- A small window for a SIM card, 21 x 34 mm with 3 mm corners, must stay dry under a sliding hatch.
- The window is cut in a flat floor, which extends at least 5 mm beyond it on every side.
- The closed hatch's flat underside is 1.5 mm above that floor.
- The hatch arrives sideways, with its leading edge bevelled by 1.2 mm. It must not drag the seal along.
- The seal's push holds the hatch up in its guides, and so sets the sliding force. Crews work it with a fingernail: keep the push to about 15 N.
- Rain, -20 to 55 °C; 100 pieces a year.

Sealing wants pressure and the fingernail wants little of it, so the ring is narrow. It is 2 mm wide all round, 25 x 38 mm outside, with an area of 222 mm². Closed-cell foam squeezed by a quarter presses with roughly 0.05 MPa, so it pushes with 11 N. A ring 4 mm wide would have 470 mm² and push with 23 N.

At 2 mm thick it stands 0.5 mm above the hatch's underside, less than the height of the hatch's bevel, so the hatch climbs onto it. Adhesive on the floor side holds it against the drag. Its inner edge follows the window and its outer corners are rounded by 5 mm, which keeps the width even. It is cut by laser from sheet, in one piece.

CAD program (CadQuery, mm):

```python
"""Hatch gasket."""

import cadquery as cq

WINDOW_W = 21
WINDOW_L = 34
GASKET_T = 2
GASKET_W = 2


def plate(size, z0, z1):
    """A plate of width, length and corner radius."""
    width, length, radius = size
    return (
        cq.Workplane("XY", origin=(0, 0, z0))
        .rect(width, length)
        .extrude(z1 - z0)
        .edges("|Z")
        .fillet(radius)
    )


def grown(size, by):
    return size[0] + 2 * by, size[1] + 2 * by, size[2] + by


window = (WINDOW_W, WINDOW_L, 3)
result = plate(grown(window, GASKET_W), 0, GASKET_T).cut(plate(window, 0, GASKET_T))
```
